Eight M5 screws on a 30 mm circle clamp a robot's shoulder casting to its gear, each pulling with 8 kN so that friction alone carries 92 N m. Their heads, 8.5 mm across, would bear on a cast aluminium web 6 mm thick, at the bottom of a 39 mm bore, and this piece goes between to protect it; a 10 mm dowel ends flush with the web in the middle. The screws are 20 mm long and find up to 12.5 mm of thread right behind the web; cables run past the heads, it is dry indoors, and 600 robots a year need one each.

Under a bare M5 head the pressure is 8,000 N / 33 mm² = 240 MPa, enough for cast aluminium to creep and the screws to lose their pull. One steel disc under all eight spreads the 64 kN over about 860 mm², or 75 MPa on average.

It is laser cut from 3 mm mild steel, then drilled in a jig, and zinc plated. One disc is quicker to place down a deep bore than eight washers.

The outside is 38.5 mm. That just supports the heads to their outer edge and drops into the bore with 0.25 mm to spare all round. The 12 mm hole in the middle clears the dowel, so the disc lies flat even if the dowel stands slightly proud. The screw holes are 5.5 mm.

With 3 mm of plate and 6 mm of web, a 20 mm screw still has 11 mm in the gear, more than twice its diameter, and doesn't reach the thread's end.

The part in OpenSCAD (millimetres):

```openscad
// Shoulder clamp plate.

$fn = 96;

CLEARANCE = 5.5;  // M5
PLATE = 3;
OUT_PCD = 30;
OUT_COUNT = 8;
OUT_CENTRE_D = 10;
CLAMP_PLATE_D = 38.5;
eps = 0.01;

module circle_of(pcd, count, start = 0) {
    for (k = [0 : count - 1])
        rotate([0, 0, start + 360 * k / count])
            translate([pcd / 2, 0, 0])
                children();
}

// As seen from the link; the gear has them flipped.
module output_holes() {
    circle_of(OUT_PCD, OUT_COUNT, 90 + 180 / OUT_COUNT)
        translate([0, 0, -eps])
            cylinder(d = CLEARANCE, h = PLATE + 2 * eps);
}

// Spreads the load of a gear's output screws over the casting
module clamp_plate_blank() {
    difference() {
        cylinder(d = CLAMP_PLATE_D, h = PLATE);
        translate([0, 0, -eps])
            cylinder(d = OUT_CENTRE_D + 2, h = PLATE + 2 * eps);
    }
}

difference() {
    clamp_plate_blank();
    output_holes();
}
```
